- Softens the landing of a sliding needle carrier on the end face of its air cylinder, and then holds the load while the gripper grips.
- Positions on the end face, from the rod axis: a recessed cover 13 mm in diameter in the middle; four screw recesses of 6.5 mm at ±7.75, ±7.75; upper edge of the flat at 12.2.
- It sits on a flat metal finger that starts 6.5 mm above the axis, is 8 mm wide there and widens upward. The flat part is 4.8 mm high.
- Up to 1.5 mm of thickness is available.
- Moving mass 53 g at 0.3 m/s; steady force 59 N.
- Traces of cylinder grease, lint, 5 to 50 °C.
- Quantity: 1,000 a year.

Under the finger, the solid landing nearest the rod is the strip between the cover and the screw recesses. The cover ends 6.5 mm above the axis, and the two upper recesses leave 9 mm between them. A pad 8 mm wide keeps 0.5 mm clear of each. At 4 mm high it stays on the flat of the finger.

That gives 32 mm², so 59 N presses with 1.8 MPa. The landing energy is small: 0.5 x 0.053 x 0.3² = 2.4 mJ. A thickness of 1 mm is chosen, because a thicker pad would give more under load and make the set depth less certain. Landing noise and creep of the rubber remain to be tested.

NBR withstands grease. A plain rectangle can be cut from sheet, so no mould is needed.

The model, in OpenSCAD:

```openscad
// Bumper. Its lower edge lies on y = 0, which is 6.5 mm above the rod axis; the face that lands on the cylinder lies on z = 0.

$fn = 96;

bumper_w = 8;
bumper_h = 4;
bumper_t = 1;

module bumper() {
    translate([-bumper_w / 2, 0, 0])
        cube([bumper_w, bumper_h, bumper_t]);
}

bumper();
```
